All supplies of a robot arm enter through one plate on the rear of its base, which also closes a 100 × 82 mm window against rinse water, on a gasket and a face 148 mm high and 118 mm wide, narrowing to 110 mm at the top, with four M4 threads at (±56, ±46) mm. From the window's centre, x up and y to the left as seen from outside, it carries: a plug housing with an 82 × 35 mm cut-out centred at (0, -18) and four M4 screws 103 × 32 mm apart, which reach 4 mm past its flange; an M10×1 air fitting at (-41, 30); and inside, two M4 earth screws at (-27, 24) and (-27, 35), a circuit board on M3 standoffs at (43, 34) and (-17, 8), and a harness anchor with M3 screws at (-31.5, 6) and (-31.5, 14). The earth path must be metal, everything is wired before the plate goes on, and 3,000 are needed yearly.

With so many things fixed to one face, loose nuts behind it would be a nuisance, so the plate itself is threaded. At 4 mm thick it gives the air fitting four turns of M10×1 and the M4 screws more than five. The plug's screws end flush with the back, where they lie over the gasket. All eleven threads run through to the wet side, and plain ones would let rinse water in past the gasket. So I use screws with a nylon patch all round the thread, and set the standoffs and the air fitting in thread sealant. On the standoffs it goes only on the tip of the stud, to keep it off the seat that earths the board's screens.

I laser-cut it from S235, which also gives the earth screws and the board's screens a solid metal path. It is tapped in a jig, tumbled to take off sharp edges, and powder coated with the threads masked, and on the back (z = 0 in the model) also a 10 mm disc round each earth screw and standoff. These seats must be bare metal: with coating under them, the protective earth would hang on the screws' threads alone.

The outline is 126 by 106 mm with 6 mm corners. That overlaps the window by 12 to 13 mm all round, enough for the gasket and the four 4.5 mm fixing holes, and stays inside the base's face. As everything hangs on this one flat plate, it can be wired beside the open window and closed as a unit.

The model, in FreeCAD:

```python
"""Connector plate."""

import FreeCAD as App
import Part
from FreeCAD import Vector

CLEAR = {3: 3.4, 4: 4.5, 5: 5.5, 6: 6.6, 8: 9, 10: 11, 12: 13.5}


def corners(x, y):
    return (x, -y), (x, y), (-x, y), (-x, -y)


# Bolts are pairs of m and points
PANEL_W = 106
PANEL_H = 126
PANEL_T = 4
PANEL_BOLTS = (4, corners(56, 46))


def discs(d, z0, z1, points):
    """Cylinders along z."""
    return [Part.makeCylinder(d / 2, z1 - z0, Vector(x, y, z0)) for x, y in points]


def rounded_plate(length, width, thickness, radius, y=0):
    """A plate centred on (0, y), with rounded corners."""
    plate = Part.makeBox(length, width, thickness, Vector(-length / 2, y - width / 2, 0))
    upright = [e for e in plate.Edges if e.BoundBox.ZLength > thickness / 2]
    return plate.makeFillet(radius, upright)


ANCHOR_BOLTS = (3, ((0, -4), (0, 4)))
ANCHOR_AT = (-31.5, 10)
HAN_Y = -18
HAN_CUT = (82, 35)
HAN_BOLTS = (4, corners(51.5, 16))
BOARD_AT = (13, 21)
BOARD_BOLTS = (3, ((30, -13), (-30, 13)))
AIR_INLET = (-41, 30)
EARTHS_AT = ((-27, 24), (-27, 35))
# All run through to the wet side: screws with a nylon patch, standoffs and air fitting with thread sealant
PANEL_TAPS = [
    (4, [*EARTHS_AT, *((x, y + HAN_Y) for x, y in HAN_BOLTS[1])]),
    (3, [(x + at[0], at[1] - y)
         for (m, points), at in ((BOARD_BOLTS, BOARD_AT), (ANCHOR_BOLTS, ANCHOR_AT))
         for x, y in points]),
    (10, [AIR_INLET]),
]


def connector_plate_blank(thickness):
    blank = rounded_plate(PANEL_H, PANEL_W, thickness, 6)
    opening = rounded_plate(*HAN_CUT, thickness, 2, HAN_Y)
    m, points = PANEL_BOLTS
    return blank.cut([opening] + discs(CLEAR[m], 0, thickness, points))


thickness = PANEL_T
taps = PANEL_TAPS

piece = connector_plate_blank(thickness)
for m, points in taps:
    piece = piece.cut(discs(m, 0, thickness, points))

result = piece
Part.show(result)
```
